- Metal core inside the root of a moulded nylon propeller blade. It takes the blade's pull to the pivot.
- Datum: pivot axis, x towards the blade's tip, at mid-thickness.
- Pivot: an 8.9 mm steel bush that must turn freely.
- Nylon root round it: 22 mm wide, 10 mm thick, with a round end, running out to x 48. The nylon must cover the tang on its sides and at its end.
- In the mould it is held at the pivot and by a 3 mm pin at x 41.
- Pull: about 3.8 kN at full speed, on and off at every flight.
- Wet, with farm chemicals.
- 3,200 a year.

Flat and thin suits a laser: 4 mm 7075 sheet, with the two fitted holes drilled afterwards in a jig. That leaves 3 mm of nylon above and below.

The eye decides the strength. It is 18 mm wide round a 9 mm hole, so 3,800 N / (9 × 4 mm²) = 106 MPa. That is the mean; at the hole's edge the stress peaks at about three times as much, some 320 MPa. It stays under the yield near 500 MPa, and 7075 stands it coming and going for tens of thousands of flights. The sides keep 2 mm of nylon.

The nylon must not slide off, and I don't count on it sticking. Three 6 mm holes at x 13, 23 and 33 fill with nylon and become keys. Sheared on both faces they offer 170 mm², so they see 22 MPa if they carry everything.

The tang tapers to 16 mm and ends at x 46 with 3 mm corner radii. A 3 mm hole at x 41 takes the mould's pin.

Bare 7075 pits in farm chemicals, and the eye lies open to them beside its steel bush. So the tang is anodised after drilling, with both fitted holes to size over the coat.

The model, in CadQuery:

```python
"""Blade tang."""

import cadquery as cq

RIB_END = 48
TANG_W, TANG_T, TANG_END, TANG_END_W = 18, 4, RIB_END - 2, 16  # a moulded-in tang is the blade's eye: 3.8 kN at 4,700 rpm
TANG_KEYS = (13, 23, 33)
TANG_KEY_D = 6
TANG_PIN = 41
TANG_PIN_D = 3
BUSH_D = 9

TANG_HOLES = ((0, BUSH_D), (TANG_PIN, TANG_PIN_D))

base = cq.Workplane("XY", origin=(0, 0, -TANG_T / 2))

tang = (
    base.polyline([(0, -TANG_W / 2), (TANG_END, -TANG_END_W / 2), (TANG_END, TANG_END_W / 2), (0, TANG_W / 2)])
    .close()
    .extrude(TANG_T)
    .edges("|Z and >X")
    .fillet(3)
    .union(base.circle(TANG_W / 2).extrude(TANG_T))
    .faces(">Z")
    .workplane(origin=(0, 0, 0))
    .pushPoints([(x, 0) for x in TANG_KEYS])
    .hole(TANG_KEY_D)
)
for x, d in TANG_HOLES:
    tang = tang.faces(">Z").workplane(origin=(x, 0, 0)).hole(d)

result = tang
```
